- Job: keep an induction coil at up to 900 V apart from the ferrite yokes that are pressed against it. The yokes' steel clamps are earthed.
- The coil is a round stack of ten copper turns, each 30 mm high, with an outside radius of 210 mm.
- Each of the eight yokes is a flat-faced column 60 mm wide and 450 mm high, standing on the hearth.
- Two M12 jack screws, set to 10 N·m, push each yoke inward with about 4.2 kN apiece. The pressure must not fade as the furnace heats and cools.
- Room: 50 mm lies between the coil and the stays that hold the screws, and yoke and clamp take 38 mm of it. The coil's posts and tails leave at least 100 mm of width.
- One pad goes to each yoke, so 480 are needed a year.

This pad insulates and carries load at the same time. Two screws give 8.4 kN, and the flat pad touches the round coil along a line on each turn, 10 × 30 = 300 mm in all. That is 28 N on each millimetre. A rubber or soft plastic pad would creep there when warm, and the screws would go slack. Mica sheet stays hard, stands the heat and insulates well.

I make it 3 mm thick, which fits easily in the 12 mm that yoke and clamp leave free.

It is 70 mm wide, 5 mm more than the yoke on each side, so a spark along the surface has further to go round the edge. Its height is the yoke's full 450 mm, so no turn faces bare ferrite.

A plain rectangle, cut by laser, needs no tool.

The part in build123d (millimetres):

```python
"""Yoke pad."""

from build123d import *

HEARTH_Z = 320
COLLAR_Z = 770
COIL_BORE = 380
COIL_TUBE = (20, 30)
COIL_OUT = COIL_BORE / 2 + COIL_TUBE[0]
YOKE_W = 60
YOKE_T = 35
YOKE_PAD_T = 3
YOKE_R = (COIL_OUT + YOKE_PAD_T, COIL_OUT + YOKE_PAD_T + YOKE_T)


def block(x0, x1, y0, y1, z0, z1, mode=Mode.ADD):
    with Locations(((x0 + x1) / 2, (y0 + y1) / 2, (z0 + z1) / 2)):
        Box(abs(x1 - x0), abs(y1 - y0), abs(z1 - z0), mode=mode)


with BuildPart() as part:
    block(COIL_OUT, YOKE_R[0], -YOKE_W / 2 - 5, YOKE_W / 2 + 5, HEARTH_Z, COLLAR_Z)

result = part.part
```
